Line pressure pushes a relief valve's stem toward an open drain over a 24 mm circle, and this part cancels that force at the stem's other end. Zero is the stem's top face with the valve open. The stem's head is 62 mm across and has an M24 × 1.5 hole, threaded from 2.5 to 11 mm deep below a plain mouth. A diaphragm 1.2 mm thick lies on that face; its bead, 2.9 mm high on a 32 mm circle, sits in a groove 1.2 mm deep and 3.175 mm wide and wants about 17% squeeze. Above is a bronze cover with a stop face at 4.2 mm, a 24 mm bore that is cylindrical from 5.7 mm, and a vented plug at 18.7 mm. The valve shuts by moving 6 mm down. Water at 12 bar and 75 °C lies below the seal and air above it, and drag must stay very low. Quantity: 5,000 a year.

PPS-GF40 grows little in hot water, so the piston can run at 23.84 mm in the 24 mm bore. I mould it, then turn the thread, the outside and the seal groove.

The groove takes a 1.5 mm cord in 1.33 mm of depth, an 11% squeeze, because drag shifts the valve's opening point. It lies 12.5 to 14.5 mm up, so after 6 mm of travel the seal is still 0.8 mm inside the cylindrical bore.

A 62 mm flange, 3 mm thick, covers the diaphragm and meets the cover's stop when the valve is open. Below it a hub 1.2 mm high lands on the stem. That fixes the bead's room at 2.4 mm, whatever the tightening torque. The 10 mm stud screws into the stem. The inside is hollow, 17.4 mm across, to keep walls even, with a rib across its floor for a slotted key.

CAD program (FreeCAD, mm):

```python
"""Piston. Zero is the flange's underside, 1.2 mm above the stem's top face."""

import math

import FreeCAD as App
import Part
from FreeCAD import Vector

GROOVE_W = 3.175
SKIN = 3
PLATEN_D = 62
PISTON_D = 24
PISTON_L = 17
PISTON_BORE = 17.4
STUD_D = 24
STUD_L = 10
WEB = 1.2
BEAD_R = (16, 41.4)

PISTON_SEAL = (10.67, 11.3, 13.3)  # a thin cord, squeezed 11%, since drag here lowers the opening point
PISTON_R, STUD_END = PISTON_D / 2 - 0.08, -WEB - STUD_L
PISTON_OUT = [(PISTON_R - 0.5, PISTON_L), (PISTON_R, PISTON_L - 1), (PISTON_R, SKIN)]
STUD = [(STUD_D / 2 - 1, STUD_END), (STUD_D / 2, STUD_END + 1), (STUD_D / 2, -WEB)]


def circles_at(shape, radius, z):
    """The shape's circular edges of this radius at this height."""
    return [
        e for e in shape.Edges
        if isinstance(e.Curve, Part.Circle)
        and abs(e.Curve.Radius - radius) < 1e-4
        and abs(e.Curve.Center.z - z) < 1e-4
    ]


def rectangle(length, width, z):
    """A rectangular wire centred on the axis."""
    x, y = length / 2, width / 2
    return Part.makePolygon(
        [Vector(-x, -y, z), Vector(x, -y, z), Vector(x, y, z), Vector(-x, y, z), Vector(-x, -y, z)]
    )


def piston_with(outside, stud):
    """A slotted key on its rib screws it into the stem until its hub lands, which sets the squeeze of the diaphragm's bead."""
    hub, floor = BEAD_R[0] - GROOVE_W / 2, STUD_END + SKIN
    points = [
        (0, STUD_END), *stud, (hub, -WEB), (hub, 0), (PLATEN_D / 2, 0), (PLATEN_D / 2, SKIN), *outside[::-1],
        (PISTON_BORE / 2, PISTON_L), (PISTON_BORE / 2 - 0.3, floor), (0, floor), (0, STUD_END),
    ]
    profile = Part.Face(Part.makePolygon([Vector(r, 0, z) for r, z in points]))
    body = profile.revolve(Vector(0, 0, 0), Vector(0, 0, 1), 360)
    body = body.makeFillet(0.8, circles_at(body, PLATEN_D / 2, 0))
    body = body.makeFillet(1, circles_at(body, PISTON_BORE / 2 - 0.3, floor))

    rib_l, rib_w, rib_h = PISTON_BORE + 1, 2.4, 6
    narrowing = 2 * rib_h * math.tan(math.radians(1))
    rib = Part.makeLoft(
        [
            rectangle(rib_l, rib_w, floor - 1),
            rectangle(rib_l - narrowing, rib_w - narrowing, floor - 1 + rib_h),
        ],
        True,
        True,
    )
    return body.fuse(rib)


seal_r, seal_start, seal_end = PISTON_SEAL
seal_h = seal_end - seal_start
seal_groove = Part.makeCylinder(PISTON_D / 2, seal_h, Vector(0, 0, seal_start)).cut(
    Part.makeCylinder(seal_r, seal_h, Vector(0, 0, seal_start))
)

result = piston_with(PISTON_OUT, STUD).cut(seal_groove)
Part.show(result)
```
